Two AA cells lie side by side in a toy, 14.9 mm apart and pointing opposite ways, and a contact has to join the plus of one to the minus of the other. It is pushed into a moulded plastic slot at the end of the compartment, 25.8 mm wide and 0.42 mm thick at its floor, which lies 7.4 mm below the cells' axes; nothing may stand more than 5.6 mm above them. Toward the cells the slot is open over its middle 23.7 mm, from the floor up; lips close it only at its two ends. The tip of the plus pole comes to rest 0.9 mm from the slot's back wall. On the minus side a coil spring, 3.9 mm inside, is soldered on and must sit on the cell's axis. The current peaks at 1.25 A. The contact must stay put when the toy is dropped and cells are changed; three go into each set, so 300,000 are needed a year.

One flat stamping does the job: a plate of 0.38 mm DC01 steel, nickel plated against corrosion. It is 12 mm high. Between the cells its resistance is about 0.4 mΩ (14.9 mm of steel with a section of 4.6 mm²), so even 1.25 A loses only half a millivolt, and copper alloy isn't needed.

Both cells' axes get the same embossed dimple, 0.5 mm high, 3.8 mm across at the root and 2.8 at the top. On the plus side it reaches the pole's tip; on the minus side it centres the spring for soldering. As the dimples are alike, the plate works either way round.

Two barbs on each short edge stand 0.3 mm out, to 25.9 mm overall, and bite into the ends of the slot. They slope on the side that enters first, so the plate goes in easily and resists coming out. The corners are rounded.

CAD program (FreeCAD, mm):

```python
"""Bridge. Joins one cell's plus to the next one's minus."""

import FreeCAD as App
import Part
from FreeCAD import Vector

AA_D = 14.3
AA_PITCH = 14.9
PLATE_T = 0.38
DIMPLE_D, DIMPLE_H, BARB = 2.8, 0.5, 0.3
CONTACT_W = 11
CONTACT_TOP = 4.6


def both(points):
    """A symmetric outline from its right half."""
    return [*points, *((-x, y) for x, y in points[::-1])]


def dimples(span):
    return [((k - (span - 1) / 2) * AA_PITCH, 0) for k in range(span)]


def cone(p, z):
    r = DIMPLE_D / 2
    return Part.makeCone(r + DIMPLE_H, r, DIMPLE_H, Vector(*p, z))


span = 2

half, floor = (CONTACT_W + (span - 1) * AA_PITCH) / 2, -AA_D / 2 - 0.25
barbs = [p for y in (2, -2.5) for p in ((half - BARB, y + BARB), (half, y), (half, y - 2), (half - BARB, y - 3.5))]
points = [Vector(x, y, 0) for x, y in both([(half - BARB, CONTACT_TOP), *barbs, (half - BARB, floor)])]
part = Part.Face(Part.makePolygon(points + points[:1])).extrude(Vector(0, 0, PLATE_T))

# the four upright edges at the outer corners
corners = [
    e for e in part.Edges
    if abs(e.Length - PLATE_T) < 1e-6
    and min(abs(e.CenterOfMass.y - y) for y in (CONTACT_TOP, floor)) < 1e-6
]
part = part.makeFillet(0.6, corners)

part = part.fuse([cone(p, PLATE_T) for p in dimples(span)]).removeSplitter()
part = part.cut([cone(p, 0) for p in dimples(span)]).removeSplitter()

result = part
Part.show(result)
```
